- Half of a toy robot's fixed right hand, the half toward the robot's front. A child hangs a 10 g trinket in it by a cord or ring up to 3 mm thick.
- Datum: the end of the forearm, on its axis; z up into the arm.
- Forearm: a front and a rear half, screwed together round the hand's stem; 14 mm across at its end, with a seat 9.8 mm wide, straight for 3.6 mm and wider above. Inside, 2.2 mm up, a straight V-shaped ridge crosses front and back, with its crest 4 mm from the axis.
- The rear half meets this one on the plane y = 0.
- A child pulls the hand with 70 N along the arm. It may neither come out nor spin.
- No sharp tips; indoor use.
- 50,000 a year.

The hand never moves, so its shape must do the holding: an open C with a hole about 7 mm across and a mouth of about 3.9 mm toward the body, wide enough for the cord. The finger's inner face ends almost level, so whether a loop stays on needs a test.

The C is about 15 mm deep in all, and a solid moulding that thick would sink. Split at y = 0, each half can be hollowed. This one is hollow from the fingertip to the thumb, with walls of about 1.3 mm, and the stem has a bore of 5.2 mm. With only the lower and outer finger hollow, the fingertip, the finger's root and the thumb would be solid, up to about 5.9 mm thick, and would sink as well. Two webs, 3 to 3.5 mm wide, part the hollow into three and hold the screws. At the two tips the wall is about 1.9 mm at the flat face and thins to about 0.9 mm at the bottom of the hollow. The cuff stays up to about 4 mm thick, because it carries the stem, and the webs are solid for up to about 3 mm beyond the ends of the pilot holes; the first mouldings must show whether cuff or webs sink. ABS is tough enough and needs no paint.

The stem is 9.6 mm across. A V-notch 0.9 mm deep takes the arm's ridge, and because the notch is straight, it also stops the hand from spinning. At 70 N the two notches carry about 12 MPa. A cuff, 12.8 mm across, covers the joint below the forearm.

Two pilot holes take 1.4 mm screws just under the cuff. Pins in the fingertip and thumb would line them up more closely with the rear half, but the hollow is only about 1.6 and 2.1 mm wide there, and bosses under the pins would fill it. The screws, 7.6 mm apart and with 0.05 mm of play a side in the rear half, still line up the fingertip to about 0.15 mm. The rear half's designer is asked to leave out its two sockets for pins, 1.6 mm wide.

The model, in CadQuery:

```python
"""Right claw front."""

import math
import cadquery as cq

SKIN_DRAFT = 1.2
FAR = 60
SHORT = 5
CLAW_CENTRE, CLAW_FULL, CLAW_WALL = (-0.2, -10.1), 2.6, 1.3
CLAW_CORES = ((0.1, 0.48), (0.57, 0.7), (0.79, 0.88))  # shares of the way from fingertip to thumb; the webs between them hold the screws
CLAW = ((49, 5.6, 6.2, 0.6), (50, 4.2, 7.5, 3.5), (72, 3.6, 8, 6), (125, 3.7, 8.4, 7.5), (180, 3.7, 8.2, 7.7), (225, 3.3, 9.4, 7.4), (270, 3.1, 8.2, 6.8),
        (312, 3.2, 9.5, 6.7), (347, 3.3, 8.2, 5.4), (363, 4.1, 7.3, 3.1), (364, 5.4, 6, 0.6))
CUFF_R, CUFF_H, STEM_R, STEM_H, STEM_BORE, NOTCH_Z, NOTCH_DEPTH = 6.4, 2.4, 4.8, 4.6, 2.6, 2.2, 0.9
CLAW_SCREWS, CLAW_SCREW = ((-4, -5.2), (3.6, -5.2)), 1.4


def slope(degrees):
    return math.tan(math.radians(degrees))


def blend(rows, t):
    """The row at t (0 to 1) on the smooth curve that the guide rows steer."""
    order = min(3, len(rows) - 1)
    spans = len(rows) - order
    knots = [0] * order + list(range(spans + 1)) + [spans] * order
    first = min(max(int(t * spans), 0), spans - 1)
    near = rows[first:first + order + 1]
    for step in range(1, order + 1):
        shares = [(t * spans - knots[first + k + step]) / (knots[first + k + order + 1] - knots[first + k + step]) for k in range(len(near) - 1)]
        near = [[u + (v - u) * share for u, v in zip(a, b)] for a, b, share in zip(near, near[1:], shares)]
    return near[0]


def rim(thick, width, lean, turn):
    """A point of a section; turn runs from the front (0) by +x (90)."""
    u, v = math.sin(math.radians(turn)), -math.cos(math.radians(turn))
    size = (abs(u) ** CLAW_FULL + abs(v) ** CLAW_FULL) ** (1 / CLAW_FULL)
    y = v / size * width
    return (u / size * (thick - lean * abs(y)), y)


def outline(at, thick, width, lean):
    points = [rim(thick, width, lean, 180 + 360 * k / 32) for k in range(32)]
    return cq.Workplane(at).spline(points, periodic=True, parameters=list(range(33)), makeWire=True).val()


def claw_way(bearing):
    return cq.Vector(-math.cos(math.radians(bearing)), 0, -math.sin(math.radians(bearing)))


def claw_body(wall=0.0, start=0.0, end=1.0):
    sections = []
    for k in range(33):
        bearing, inner, outer, width = blend(CLAW, start + (end - start) * k / 32)
        out = claw_way(bearing)
        origin = cq.Vector(CLAW_CENTRE[0], 0, CLAW_CENTRE[1]) + out * ((inner + outer) / 2)
        at = cq.Plane(origin=origin, xDir=out, normal=out.cross(cq.Vector(0, 1, 0)))
        thick = (outer - inner) / 2 - wall
        sections.append(outline(at, thick, width - wall, slope(SKIN_DRAFT) * thick / 2))
    return cq.Workplane(obj=cq.Solid.makeLoft(sections))


stem = (
    cq.Workplane("YZ")
    .polyline([(0, STEM_H), (STEM_R - 0.4, STEM_H), (STEM_R, STEM_H - 0.4), (STEM_R, -0.1), (CUFF_R, -0.1), (CUFF_R, 0.6 - CUFF_H),
               (CUFF_R - 0.7, -CUFF_H), (CUFF_R - 2.2, -CUFF_H - 2.2), (0, -CUFF_H - 2.2)])
    .close()
    .revolve(360, (0, 0), (0, 1))
)
front_half = cq.Workplane("XY").box(2 * FAR, FAR, 2 * FAR).translate((0, -FAR / 2, 0))

# V-notch across the front of the claw's stem; the wrist has a ridge in it.
root = STEM_R - NOTCH_DEPTH
wrist_notch = (
    cq.Workplane("YZ")
    .polyline([(-root, NOTCH_Z), (-root - 2, NOTCH_Z + 2), (-root - 2, NOTCH_Z - 2)])
    .close()
    .extrude(FAR, both=True)
)
claw_bore = cq.Workplane("XY", origin=(0, 0, -CUFF_H - 1.5)).circle(STEM_BORE).extrude(FAR)
screw_holes = cq.Workplane("XZ").pushPoints(CLAW_SCREWS).circle(0.8 * CLAW_SCREW / 2).extrude(SHORT - 0.7)

piece = claw_body().union(stem).intersect(front_half).cut(wrist_notch).cut(claw_bore)
for start, end in CLAW_CORES:
    piece = piece.cut(claw_body(CLAW_WALL, start, end))
piece = piece.cut(screw_holes)

result = piece.mirror("YZ")
```
